Under a drone antenna's 15 mm thick boom lies the open cable feed; one part must close it and also plug the 120 g antenna into its socket, outdoors; 150 are made a year. From the boom's axis at the reflector, x forward, the feed opening runs from x = 6 to 71, within 7.4 mm of the centreline, and a 2.8 mm coax leaves at its rear; the boom is 15 mm wide at x = 7 and widens evenly to 31 at x = 59, which it keeps to x = 74, with 3 mm pegs, 2 mm long, at (42, ±8) and holes for 2.2 mm tapping screws at (18, ±5) and (55, ±10). The boom is rolled 45 degrees, left side up, over an upright socket in a 32 x 22 mm pedestal. The socket is centred at x = 36, its top 21 mm below the axis: 18.8 x 12.4 mm, 20.4 deep, its front corners cut along |x| + |y| = 11.5 from its centre, with an M3 screw from the front, 16 mm down, tightened to 0.25 N m.

The roll is the difficulty: the plate must follow the boom while the tenon stands upright. Printing both as one piece of PETG fixes the 45 degrees for good. The plate lies on the bed and the tenon rises at 45 degrees, which prints without support.

The plate is 4 mm thick and follows the boom's outline from x = 9 to 76. A 3.4 mm fork at its rear lets the coax out. Screws run in 2.8 mm holes; one peg has a 3.4 mm hole and the other a slot, since two prints differ slightly.

The tenon is 18 x 12 x 20 mm, with front flanks that match the socket's without play. A block above it rests on the socket's top. The M3 insert goes in from behind, so the screw's pull of about 420 N draws it deeper into its seat, not out. A gusset with two shallow grooves stands behind the block.

The part in OpenSCAD (millimetres):

```openscad
/*
Feed cover. It closes the feed under the boom and carries the tenon by which the antenna plugs into the pedestal.

Origin: on the boom's axis at the reflector. y runs left along the rods and z is square to the plate, so upright lies midway between +y and +z.
*/

$fn = 96;
eps = 0.01;

SIDES = [1, -1];
CLEAR = 3.2;  // for the M3 screw
WIDE_CLEAR = 2.8;  // for 2.2 mm screws that join two prints: 0.6 of room, as in ISO 273 coarse
LEAD_IN = 0.4;
LOWER_TOP = 153;
RISER_H = 46;
RISER_SINK = 1;
FLOOR_Z = LOWER_TOP + RISER_H - RISER_SINK;
FLOOR_T = 3;
FLOOR_TOP = FLOOR_Z + FLOOR_T;
BOX_H = 48;
ROOF_Z = FLOOR_TOP + BOX_H;
PEDESTAL = [32, 22, 27];
PEDESTAL_X = -7;
PEDESTAL_CORNER = 2.5;
// of two printed pegs one locates in a hole, and the other clocks in a slot of that width and this length
PEG_HOLE = 3.4;
PEG_SLOT = 4.2;
PEG_DEPTH = 2.6;
TENON = [18, 12, 20];
TENON_VEE = 3.5;
TENON_INSERT_D = 4;
TENON_INSERT_L = 6;
CROSS_Z = 11;
// x and height of the boom's origin on the aircraft; roll; thickness
BOOM_X = -43;
BOOM_Z = 297;
BOOM_ROLL = 45;
BOOM_T = 15;
BOOM_HALF = 7.5;
BULGE_HALF = 15.5;
BOOM_OUTLINE = [[-22, 1.5], [-7, BOOM_HALF], [7, BOOM_HALF], [59, BULGE_HALF], [74, BULGE_HALF], [85, BOOM_HALF], [252, BOOM_HALF], [310, 0.8]];
COAX_WAY = [6, 3.4];
COVER_T = 4;
COVER_XS = [9, 76];
COVER_FORK = 10;
COVER_SCREWS = [for (p = [[18, 5], [55, 10]], s = SIDES) [p[0], p[1] * s]];
COVER_PEGS = [[42, 8], [42, -8]];
GUSSET = [[9, -7], [9, -10.5], [23, -16], [23, -7]];
// their middles, in from the slanted edge; length, width and depth
GUSSET_GROOVES = [1.5, 3.5];
GUSSET_GROOVE = [9, 1, 0.8];

UNDER_Z = -BOOM_T / 2;

// A closed outline from its left half.
function both_sides(half) =
    concat(half, [for (i = [len(half) - 1 : -1 : 0]) [half[i][0], -half[i][1]]]);

// A slot along x, with its overall length.
module slot(length, width) {
    hull()
        for (s = SIDES)
            translate([s * (length - width) / 2, 0])
                circle(d = width);
}

// A hole for the left peg, and for the right one a slot that points at it and takes up the scatter of their distance.
module peg_seats(pegs) {
    translate(pegs[0])
        circle(d = PEG_HOLE);
    translate(pegs[1])
        rotate(90)
            slot(PEG_SLOT, PEG_HOLE);
}

// The tenon's nose is a vee, which has no play in its socket.
module tenon_section() {
    x = TENON[0] / 2;
    y = TENON[1] / 2;
    flank = x + y - TENON_VEE;
    polygon(both_sides([[x, flank - x], [flank - y, y], [-x, y]]));
}

// the pedestal's top, in the boom's frame
module upright() {
    translate([PEDESTAL_X - BOOM_X, 0, 0])
        rotate([-BOOM_ROLL, 0, 0])
            translate([0, 0, ROOF_Z + PEDESTAL[2] - BOOM_Z])
                children();
}

module tenon() {
    lead = 2 * LEAD_IN;
    hull() {
        translate([0, 0, -TENON[2] + lead])
            linear_extrude(TENON[2] - lead + eps)
                tenon_section();
        translate([0, 0, -TENON[2]])
            linear_extrude(TENON[2])
                offset(delta = -lead)
                    tenon_section();
    }
}

module tenon_block() {
    width = PEDESTAL[0] - 2 * PEDESTAL_CORNER;
    difference() {
        upright() {
            translate([-width / 2, -TENON[1] / 2, 0])
                cube([width, (TENON[1] + PEDESTAL[1]) / 2, PEDESTAL[2]]);
            tenon();
        }
        translate([0, -50, UNDER_Z])
            cube(100);
    }
}

module cover_section() {
    difference() {
        intersection() {
            polygon(both_sides(BOOM_OUTLINE));
            translate([COVER_XS[0], -2 * BULGE_HALF])
                square([COVER_XS[1] - COVER_XS[0], 4 * BULGE_HALF]);
        }
        translate([COVER_XS[0], 0])
            slot(2 * COVER_FORK, COAX_WAY[1]);
        for (p = COVER_SCREWS)
            translate(p)
                circle(d = WIDE_CLEAR);
    }
    // a ribbed gusset behind the tenon's block
    polygon(GUSSET);
}

module gusset_grooves() {
    edge = GUSSET[2] - GUSSET[1];
    middle = GUSSET[1] + edge / 2;
    translate([middle[0], middle[1], UNDER_Z])
        rotate(atan2(edge[1], edge[0]))
            for (inward = GUSSET_GROOVES)
                translate([-GUSSET_GROOVE[0] / 2, inward - GUSSET_GROOVE[1] / 2, -GUSSET_GROOVE[2]])
                    cube(GUSSET_GROOVE + [0, 0, eps]);
}

// set from behind, so that the screw draws it into its seat
module tenon_insert() {
    upright()
        translate([-TENON[0] / 2, 0, CROSS_Z - PEDESTAL[2]])
            rotate([0, 90, 0])
                translate([0, 0, -eps]) {
                    cylinder(d = CLEAR, h = TENON[0] + 2 * eps);
                    cylinder(d = TENON_INSERT_D, h = TENON_INSERT_L + eps);
                }
}

difference() {
    union() {
        tenon_block();
        translate([0, 0, UNDER_Z - COVER_T])
            linear_extrude(COVER_T)
                cover_section();
    }
    gusset_grooves();
    translate([0, 0, UNDER_Z - PEG_DEPTH])
        linear_extrude(PEG_DEPTH + eps)
            peg_seats(COVER_PEGS);
    tenon_insert();
}
```
